In a ball nut, each ball must leave the groove after most of a turn, cross the shaft's crest and re-enter the groove one lead back. This part steers it, in both directions of running. Datum: the screw axis and the centre of the part's window.

- Window through the nut wall: 13 x 6 mm, round ends, slanted 30 degrees to the circumference, opposite to the thread. Nut bore 17.6 mm, outside 28 mm; nothing may stand above the outside.
- Shaft crest 16 mm; left-hand thread, 5 mm lead.
- Groove turns pass 2.5 mm either side of the window's centre. The nut's groove is empty there behind each ball entry.
- Balls 3.175 mm on a 16.8 mm circle, arriving nose to tail at about 1 m/s, in grease.
- It goes in from the bore and must not move outward under the balls' push.
- 60,000 a year.

A curved channel in a part this small would be slow to mill 60,000 times a year, so it is metal injection moulded in 42CrMo4 and hardened against the rolling balls.

The channel is a U, open toward the shaft so that it leaves the mould, with sides flared 3 degrees. It is 3.36 mm wide, 0.19 more than the ball. It lifts the ball 1.5 mm, which clears the crest by 0.3 mm, and the rise begins 40 degrees from the centre, alike both ways.

The plug is 12.9 x 5.9 mm at its foot, with 0.5 degrees of draft. Two round lugs of 3.15 mm rest in the empty groove and stop it moving outward; retaining compound holds it. The back lies at 13.5 mm radius, 0.5 below the nut's surface. The hollow face clears the crest by 0.3 mm and ends in flat feet, not feather edges. The gate sits in a dimple of the back.

CAD program (CadQuery, mm):

```python
"""Deflector. Built round the screw's axis, with its back toward +X."""

import cadquery as cq
from math import cos, pi, radians, sin, sqrt, tan

LEAD = 5
TWIST = -360 / LEAD  # degrees that the left-hand groove winds for each mm along the axis
BALL_CIRCLE = 16.8
WINDOW_L, WINDOW_W, WINDOW_SLANT = 13, 6, 30
BACK_D = 27
WINDOW_PLAY, DRAFT = 0.1, 0.5  # retaining compound fills the play
MARKS, MARK_DEPTH = [(-3.5, 1.6), (0, 2.6), (3.5, 1.6)], 0.3  # round dimples in its back: place and diameter
PIP_D = 0.8  # the gate's stub in the middle dimple
FACE_D, FOOT_AT = 16.6, 7  # the hollow face over the shaft, and the flat feet at its ends
CHANNEL_W, CHANNEL_LEG, CHANNEL_FLARE = 3.36, 2, 3
LIFT, MOUTH_ANGLE = 1.5, 40  # a ball's rise over the crest, and where it begins
LUG_D, LUG_ANGLE = 3.15, 18


def polar(r, angle, z):
    return cq.Vector(r * cos(radians(angle)), r * sin(radians(angle)), z)


def crossover(t):
    """A ball's centre from one mouth of a deflector (t = -1) over the shaft's crest to the other (t = 1)."""
    rise, angle = pi / 2 * sin(t * pi / 2), t * MOUTH_ANGLE
    return polar(BALL_CIRCLE / 2 + LIFT * cos(rise), angle, LEAD / 2 * sin(rise) + angle / TWIST)


def channel():
    """The room that the balls take in a deflector: a U that follows the crossover and opens toward the shaft."""
    top = polar(CHANNEL_W / 2, CHANNEL_FLARE, 0)
    foot = top.x + (top.y + CHANNEL_LEG) * tan(radians(CHANNEL_FLARE))
    stations = [(crossover(k / 10), crossover(k / 10 + 0.001) - crossover(k / 10 - 0.001)) for k in range(-12, 13)]
    sections = [
        cq.Workplane(cq.Plane(at, cq.Vector(1, 0, 0).cross(way), way))
        .moveTo(-top.x, top.y)
        .threePointArc((0, CHANNEL_W / 2), (top.x, top.y))
        .lineTo(foot, -CHANNEL_LEG)
        .lineTo(-foot, -CHANNEL_LEG)
        .close()
        .val()
        for at, way in stations
    ]
    return cq.Workplane(obj=cq.Solid.makeLoft(sections))


deflector = (
    cq.Workplane("YZ", origin=(FOOT_AT, 0, 0))
    .slot2D(WINDOW_L - WINDOW_PLAY, WINDOW_W - WINDOW_PLAY, WINDOW_SLANT)
    .extrude(BACK_D / 2, taper=DRAFT)
)

# Two lugs rest in the idle stretches of the nut's groove and keep the plug from going out
for s in (-1, 1):
    at = polar(BALL_CIRCLE / 2, s * LUG_ANGLE, s * (LUG_ANGLE / TWIST - LEAD / 2))
    plane = cq.Plane(at, (0, 0, -1), (1, 0, 0))
    tip = cq.Workplane(plane).sphere(LUG_D / 2, angle1=0)
    stem = cq.Workplane(plane).circle(LUG_D / 2).extrude(-LUG_D / 2)
    deflector = deflector.union(tip).union(stem)

back = cq.Workplane("XY").cylinder(2 * WINDOW_L, BACK_D / 2).rotate((0, 0, 0), (0, 0, 1), 180)
face = cq.Workplane("XY").cylinder(2 * WINDOW_L, FACE_D / 2).rotate((0, 0, 0), (0, 0, 1), 180)
deflector = deflector.intersect(back).cut(face).cut(channel())

pip = cq.Workplane("YZ").circle(PIP_D / 2).extrude(BACK_D)
for step, d in MARKS:
    at = polar(step, WINDOW_SLANT, 0)
    mark = (
        cq.Workplane("YZ", origin=(sqrt(BACK_D**2 / 4 - at.x**2) - MARK_DEPTH, 0, 0))
        .moveTo(at.x, at.y)
        .circle(d / 2)
        .extrude(d)
    )
    deflector = deflector.cut(mark.cut(pip))

result = deflector
```
